Needed: a holder that hangs a small computer under the top side rail of a field robot. One a year.

Datum: the rail's underside, at its outer edge.

- Rail: 30 mm wide, with a slot for M5 nuts 15 mm inward.
- Computer: board 79 mm (inward) by 100 mm (along the rail), 27 mm high with its heat sink, 140 g. Four holes for 2.2 mm tapping screws, 58 × 86 mm apart in the same directions.
- It gives off 10 W, without a fan.
- Power and data plugs enter from the inner side. The camera's flat ribbon leaves outward, about 19 mm above the board.
- Battery tie rods end 52 mm below the rail.
- The computer must be shielded from knocks from outside and below.
- Dry, dusty air and vibration.

The computer must be shielded yet cooled and wired from two sides, so I make an open tray in PETG. It has a floor, an outer wall and two end walls, all 2 mm thick; the inner side stays open for the plugs. It measures 129 × 93 × 42 mm, which leaves 10 mm above the tie rods.

Two seats lift the board 5 mm off the floor for air. The heat sink's top then lies 8 mm below the rail. A 102 × 25 mm window in the outer wall lets the ribbon out, and slots below it and openings in both ends let warm air pass.

It prints with the outer wall down. The end openings close to a point in the direction of printing, so they need no support. Ears 6 mm thick take one M5 screw each, 150 mm apart, clear of the computer.

The part in build123d (millimetres):

```python
"""Computer cradle. Hangs under the top rail; the origin is in the middle of its outer top edge."""

from build123d import *

PROFILE = 30
CLEAR = {2.2: 2.5, 2.9: 3.2, 4: 4.5, 5: 5.5, 6: 6.6}  # clearance holes
PILOT = {2.2: 1.7, 2.9: 2.3}  # holes for tapping screws
CRADLE_L = 129
CRADLE_D = 93
CRADLE_H = 42
CRADLE_WALL = 2
CRADLE_EAR = 20
CRADLE_SCREW = 75
CRADLE_WINDOW, CRADLE_VENT_ZS, CRADLE_MULLION, CRADLE_SEAT, COMPUTER_HOLES = (102, 25), (-33, -27), (-6, -3), 7, (58, 86)
Z = Vector(0, 0, 1)
CUT = Mode.SUBTRACT
BOTH = (-1, 1)


def at(origin, z=Z, x=None):
    """A place from its origin and the ways its z and x point."""
    return Location(Plane(Vector(origin), x_dir=x, z_dir=z))


def span(size, middle=0):
    return middle - size / 2, middle + size / 2


def corners(size, middle=(0, 0)):
    return [(middle[0] + i * size[0] / 2, middle[1] + j * size[1] / 2) for i in BOTH for j in BOTH]


def block(xs, ys, zs, mode=Mode.ADD):
    """A rectangular pad or pocket between limits."""
    with Locations(Vector(*[sum(v) / 2 for v in (xs, ys, zs)])):
        Box(*[abs(b - a) for a, b in (xs, ys, zs)], mode=mode)


def bosses(spots, way, d, length, mode=Mode.ADD):
    """Round bosses that start at the spots."""
    with Locations(*[at(spot, way) for spot in spots]):
        Cylinder(d / 2, length, align=(Align.CENTER, Align.CENTER, Align.MIN), mode=mode)


def holes(spots, way, d, depth):
    bosses(spots, way, d, depth, CUT)


def prism(plane, points, amount, mode=Mode.ADD):
    """An outline on a plane, extruded along the plane's normal."""
    with BuildSketch(plane) as outline:
        with BuildLine():
            Polyline(*points, close=True)
        make_face()
    extrude(outline.sketch, amount, dir=plane.z_dir, mode=mode)


def on_z(spots, z):
    return [(x, y, z) for x, y in spots]


def side_plane(y):
    """The x-z plane at y; what is drawn on it is extruded toward -y."""
    return Plane.XZ.offset(-y)


COMPUTER_X = -CRADLE_D / 2 - 2

floor = -CRADLE_H
feet = corners(COMPUTER_HOLES, (COMPUTER_X, 0))
with BuildPart() as part:
    block((-CRADLE_D, 0), span(CRADLE_L), (floor, 0))
    block((-CRADLE_D, -CRADLE_WALL), span(CRADLE_L - 2 * CRADLE_WALL), (floor + CRADLE_WALL, 0), CUT)
    block((-CRADLE_WALL, 0), span(CRADLE_WINDOW[0]), (-CRADLE_WINDOW[1], 0), CUT)
    for ys in zip(span(CRADLE_WINDOW[0]), CRADLE_MULLION):
        block((-CRADLE_WALL, 0), ys, CRADLE_VENT_ZS, CUT)
    prism(side_plane(CRADLE_L / 2), [(-PROFILE - 4, -8), (-CRADLE_D + 20, -8), (-CRADLE_D + 6, floor / 2 + 1), (-CRADLE_D + 20, floor + 10),
                                     (-PROFILE - 4, floor + 10)], CRADLE_L, CUT)
    for s in BOTH:
        block((-PROFILE, 0), (s * (CRADLE_L / 2 - 1), s * (CRADLE_L / 2 + CRADLE_EAR)), (-6, 0))
        block((-CRADLE_D + 8, 0), span(7, s * COMPUTER_HOLES[1] / 2), (floor, floor + CRADLE_SEAT))
    holes([(-PROFILE / 2, s * CRADLE_SCREW, 0) for s in BOTH], -Z, CLEAR[5], 6)
    holes(on_z(feet, floor + CRADLE_SEAT), -Z, PILOT[2.2], 6)

result = part.part
```
